Two magnetic switches tell a robot whether its tool changer is locked. They look through a cylinder wall at a magnet on the piston. Design the piece that holds both, so that they can be preset on the bench and then adjusted together.

Datum: the fixing screw's centre, on the pocket floor.

- Screw: M2.5x8 cap screw, into the floor
- Switches: M4x0.5, 12.5 mm long, each with a lock nut 7 mm across flats and 2 mm thick
- Switch centres: 6.5 mm to one side of the screw; one 4.85 mm forward along the piston's stroke, the other 5.25 mm back
- Switch noses reach 6.5 mm below the pocket floor, into 5 mm wells
- Adjustment: 0.5 mm either way along the stroke
- Pocket: the triangle of these three centres, widened all round by 4.6 mm
- The piece must not disturb the magnet's field
- 300 a year

The plate follows the triangle of its three centres, widened by 4.1 mm. That backs each nut fully, since it measures 8.1 mm over its corners, and leaves the 0.5 mm of movement that the pocket has to allow.

The length of a switch sets the thickness. With 6.5 mm of nose below the floor and 2 mm of nut above, a 3.5 mm plate leaves 0.5 mm of switch showing. It also gives six full turns of M4x0.5, so the switch can be set finely for depth and then locked.

The screw passes through a slot 2.9 mm wide and 3.9 mm long that runs along the stroke. Both switches shift together and keep their 10.1 mm spacing, so setting one on the gauge sets the other.

Aluminium 6061-T6 is non-magnetic and threads cleanly. The plate is milled in two set-ups; the outline needs no corner tighter than its own lobes.

The model, in FreeCAD:

```python
"""Sensor carrier, with its underside on the pocket floor at z = 0.

The fixing screw's centre is at x = 14.5, y = 0, and y runs back along the piston's stroke.
"""

import FreeCAD as App
import Part
from FreeCAD import Vector

M4_FINE = (4, 0.5, 3.5)
M2_5_CLEAR = 2.9
FLANGE_T = 13
STROKE = 11.2
LOCKED, WEAR_RESERVE = -0.3, 1.3  # piston travel, counted from PISTON_Z: where the lock first touches a tool, and what is left for wear once it has clamped
TAKE_UP = 1  # the piston goes on by this from first touch until the lock has clamped
CLAMPED = LOCKED + TAKE_UP
RUN_OUT = CLAMPED + WEAR_RESERVE
UNLOCKED = RUN_OUT - STROKE
CAP_T = 4.5
PISTON_FRONT = -0.8
MAGNET_T = 1.5
PISTON_Z = -FLANGE_T - CAP_T - RUN_OUT
COVER_Y = -10.5
COVER_Z = -23.5
SENSOR_Y, SENSOR_AHEAD = -2.5, {CLAMPED: 1.7, UNLOCKED: 1.5}
SENSORS = [(SENSOR_Y, PISTON_Z + PISTON_FRONT - MAGNET_T / 2 + lift + ahead) for lift, ahead in SENSOR_AHEAD.items()]
CARRIER_SCREW, CARRIER_SET = (4, COVER_Z), 0.5  # the carrier is set by this much either way along the stroke
CARRIER_LOBE = 4.1
CARRIER_T = 3.5


def tapped(spot, thread, depth, mouth=0.3):
    """Cutter for a tapped hole that runs down from spot, with a chamfered mouth."""
    r = thread[0] / 2
    hole = Part.makeCylinder(r, depth, spot - Vector(0, 0, depth))
    chamfer = Part.makeCone(r, r + mouth, mouth, spot - Vector(0, 0, mouth))
    return [hole, chamfer]


def slot(centre, width, length, height):
    """Slot along y, extruded up from its centre."""
    r, h = width / 2, (length - width) / 2
    a, b = centre + Vector(r, -h, 0), centre + Vector(r, h, 0)
    c, d = centre + Vector(-r, h, 0), centre + Vector(-r, -h, 0)
    edges = [
        Part.LineSegment(a, b).toShape(),
        Part.Arc(b, centre + Vector(0, h + r, 0), c).toShape(),
        Part.LineSegment(c, d).toShape(),
        Part.Arc(d, centre + Vector(0, -h - r, 0), a).toShape(),
    ]
    return Part.Face(Part.Wire(edges)).extrude(Vector(0, 0, height))


def from_cover(y, z, height):
    return Vector(y - COVER_Y, COVER_Z - z, height)


CARRIER_CORNERS = [from_cover(*s, 0) for s in (*SENSORS, CARRIER_SCREW)]
CARRIER_SLOT = (M2_5_CLEAR, M2_5_CLEAR + 2 * CARRIER_SET)

outline = Part.makePolygon(CARRIER_CORNERS + CARRIER_CORNERS[:1]).makeOffset2D(CARRIER_LOBE)
carrier = Part.Face(outline).extrude(Vector(0, 0, CARRIER_T))
carrier = carrier.cut(slot(CARRIER_CORNERS[-1], *CARRIER_SLOT, CARRIER_T))
for s in SENSORS:
    for cutter in tapped(from_cover(*s, CARRIER_T), M4_FINE, CARRIER_T + 1):
        carrier = carrier.cut(cutter)

result = carrier.removeSplitter()
Part.show(result)
```
